- Keeps a strap and its loose tail lying flat on a padded belt behind the wearer's seat.
- Datum: the belt's surface, on the strap's centre line.
- Strap: 38 wide, two plies, 2.5 high together. It must slide when the length is set.
- The belt is about 51.5 wide at this place; the keeper is sewn to it on both sides of the strap.
- No working load, only the tug of a tail that catches on something.
- Sat on, rained on, washed.
- 200 a year.

Nothing pulls here in normal use, so the keeper is just a bridge of narrow webbing, 8 wide and 1.2 thick, laser-cut and set over a form.

Its top is flat for 38, the strap's width. The sides drop at 75 degrees and leave about 3.9 of height under the bridge. Two plies take 2.5, so the tail can be drawn through without rucking.

The feet turn outward and are flat for 3.5. Over both flats the keeper measures 52.6, so they reach 0.6 past each edge of the 51.5 mm belt, and there they turn under. Feet of 2.5 that end on top of the belt are too short: a bar tack 2 wide leaves 0.25 of webbing beyond it, and a hard tug, the only load the keeper has, tears them off. So each foot is 19 long: 3.5 on the belt, 5.5 round its edge and 10 under it. A bar tack goes through foot, belt and turned-under end, and leaves about 7 of that end beyond it. The tack is still the weak spot, and gives before the belt is harmed. The ends leave the form straight and are turned under when the keeper is sewn on; they lie 1.2 thick on the wearer's side of the belt. Over the turns the keeper measures 57.5. The blank is about 87 long. It is its own mirror image, so it fits either side and either way round.

CAD program (CadQuery, mm):

```python
"""Seat keeper, as sewn on. The origin lies on the belt's surface where one foot begins to turn round the belt's edge; x runs across the strap, whose centre line is at x = 26.3, and z points away from the belt."""

import math
import cadquery as cq

WEB = 1.2
SEAT_WEBBING = 38  # the seat strap
SEAT_THICK = 2.5
SEAT_KEEPER = dict(wide=8, foot=3.5, under=10, angle=75, run=6)  # a loop on each side of the seat belt holds the strap and its tail down; its feet go round the belt's edges and so far under it

foot, under, angle = SEAT_KEEPER["foot"], SEAT_KEEPER["under"], SEAT_KEEPER["angle"]
sin, cos = math.sin(math.radians(angle)), math.cos(math.radians(angle))
inner, outer = WEB, 2 * WEB  # radii of the bends beside the strap
riser = WEB + 0.1  # the straight run between them

# The axes of the bend up from the foot and of the bend over the strap
low = (foot, outer)
high = (low[0] + (inner + outer) * sin + riser * cos, low[1] - (inner + outer) * cos + riser * sin)
middle, top = high[0] + SEAT_WEBBING / 2, high[1] + outer


def on_low(radius, degrees):
    """A point on the lower bend, so many degrees on from the foot."""
    a = math.radians(degrees)
    return low[0] + radius * math.sin(a), low[1] - radius * math.cos(a)


def on_high(radius, degrees):
    """A point on the upper bend, so many degrees before the flat over the strap."""
    a = math.radians(degrees)
    return high[0] - radius * math.sin(a), high[1] + radius * math.cos(a)


half = (
    cq.Workplane("XZ")
    # outside, from the end under the belt to the middle of the strap
    .moveTo(under, -SEAT_THICK - WEB)
    .lineTo(0, -SEAT_THICK - WEB)
    .threePointArc((-SEAT_THICK / 2 - WEB, -SEAT_THICK / 2), (0, WEB))
    .lineTo(foot, WEB)
    .threePointArc(on_low(inner, angle / 2), on_low(inner, angle))
    .lineTo(*on_high(outer, angle))
    .threePointArc(on_high(outer, angle / 2), on_high(outer, 0))
    .lineTo(middle, top)
    # and back along the inside
    .lineTo(middle, top - WEB)
    .lineTo(*on_high(inner, 0))
    .threePointArc(on_high(inner, angle / 2), on_high(inner, angle))
    .lineTo(*on_low(outer, angle))
    .threePointArc(on_low(outer, angle / 2), on_low(outer, 0))
    .lineTo(0, 0)
    .threePointArc((-SEAT_THICK / 2, -SEAT_THICK / 2), (0, -SEAT_THICK))
    .lineTo(under, -SEAT_THICK)
    .close()
    .extrude(SEAT_KEEPER["wide"] / 2, both=True)
)

result = half.union(half.mirror("YZ", (middle, 0, 0)))
```
